This part carries a weighing cell up and down by 8 mm. Origin: middle of the lower edge of the cell's rear face, x forward, z up.

- Cell: 56 wide, 45 high, 130 long, 900 g, M4 threads 9 deep at y = ±10, z = 38.5. Its pan sits at x = 105 and may take 10 N.
- Guides: two vertical 8 mm rods at x = -10, y = ±29, in ball bushes 15 across and 45 long.
- Drive: an eccentric disc, 24 across, lies from x = -21 to -13 and swings within y = ±16. Its top carries you, at z = 31 when down. Its shaft ends at x = -11; the motor's bracket stands at x = -27.
- Home switch: it senses a 2.5 mm pin, 12 long, at y = 37.5, z = 6, with its tip at x = 10.

The base plate lies 2 below the cell. Dry room, 50 a year.

The cell hangs out in front of the rods, and the disc bears the block behind them, at x = -17. From there the cell's weight gives 9 N × 82 mm and the pan 10 N × 122 mm, together 1.96 N m. Inside bushes 45 long the forces act some 25 apart, so that is a couple of about 78 N, shared by two. So the block is 45 high, the full length of the bushes.

I mill it from 6061 bar, 24 x 84. Both bush seats are reamed in the first set-up, because they must be parallel. The bushes are bonded in.

A channel 2 deep and 56.1 wide squares the cell, and two sunk M4 screws pull it in from behind. A pocket 38 wide and 15 deep takes the disc, with 3 to spare on each side, and its roof at 31 rides on it. That leaves 2.5 between pocket and bush seats. A blind reamed hole in the front face holds the switch's pin.

The model, in CadQuery:

```python
"""Cell carrier. Rides on the cam with the roof of its pocket; the channel squares the cell.
The origin is the middle of the block's underside, which lies at x = -10 in the brief; z is the same."""

import cadquery as cq

CLEAR = {3: 3.4, 4: 4.5, 5: 5.5, 6: 6.6}
COUNTERBORE = {3: 6.5, 4: 8, 5: 10, 6: 11}
LEAD_IN = 0.4
PRESS = 0.02
CELL_W = 56
CELL_H = 45
CELL_LIFT = 2
CELL_SEAT = 2
CELL_SCREW_SEAT = 4.5
GUIDE_T = 24
GUIDE_W = 84
GUIDE_ROD_Y = 29
CELL_BUSH = 15
CELL_SCREWS = [(-10, 38.5), (10, 38.5)]
CAM_D = 24
CAM_THROW = 4
CAM_Z = 25
CAM_POCKET = (38, 15, 5)
WEIGH_FLAG = (37.5, 8)


def reamed(body, face, points, d, depth):
    """A blind seat for a pin, drilled on past the reamer."""
    seat = d - PRESS
    body = (
        body.faces(face).workplane(origin=(0, 0, 0))
        .pushPoints(points)
        .cskHole(seat, seat + 2 * LEAD_IN, 90, depth)
    )
    return body.faces(face).workplane(origin=(0, 0, 0)).pushPoints(points).hole(d - 0.2, depth + 1.5)


CAM_ROOF = CAM_Z + CAM_D / 2 - CAM_THROW - CELL_LIFT

channel = (
    cq.Workplane("XY", origin=(GUIDE_T / 2, 0, 0))
    .box(2 * CELL_SEAT, CELL_W + 0.1, CELL_H, centered=(True, True, False))
)
pocket = (
    cq.Workplane("YZ", origin=(-GUIDE_T / 2, 0, 0))
    .rect(CAM_POCKET[0], 2 * CAM_ROOF)
    .extrude(CAM_POCKET[1])
    .edges("|X")
    .fillet(CAM_POCKET[2])
)

carrier = (
    cq.Workplane("XY")
    .box(GUIDE_T, GUIDE_W, CELL_H, centered=(True, True, False))
    .cut(channel)
    .faces(">Z").workplane(origin=(0, 0, 0))
    .pushPoints([(0, -GUIDE_ROD_Y), (0, GUIDE_ROD_Y)])
    .cskHole(CELL_BUSH, CELL_BUSH + 2 * LEAD_IN, 90)
    .cut(pocket)
    .faces("<X").workplane(origin=(0, 0, 0))
    .pushPoints(CELL_SCREWS)
    .cboreHole(CLEAR[4], COUNTERBORE[4], CELL_SCREW_SEAT)
)
carrier = reamed(carrier, ">X", [(WEIGH_FLAG[0], WEIGH_FLAG[1] - CELL_LIFT)], 2.5, 4)

result = carrier
```
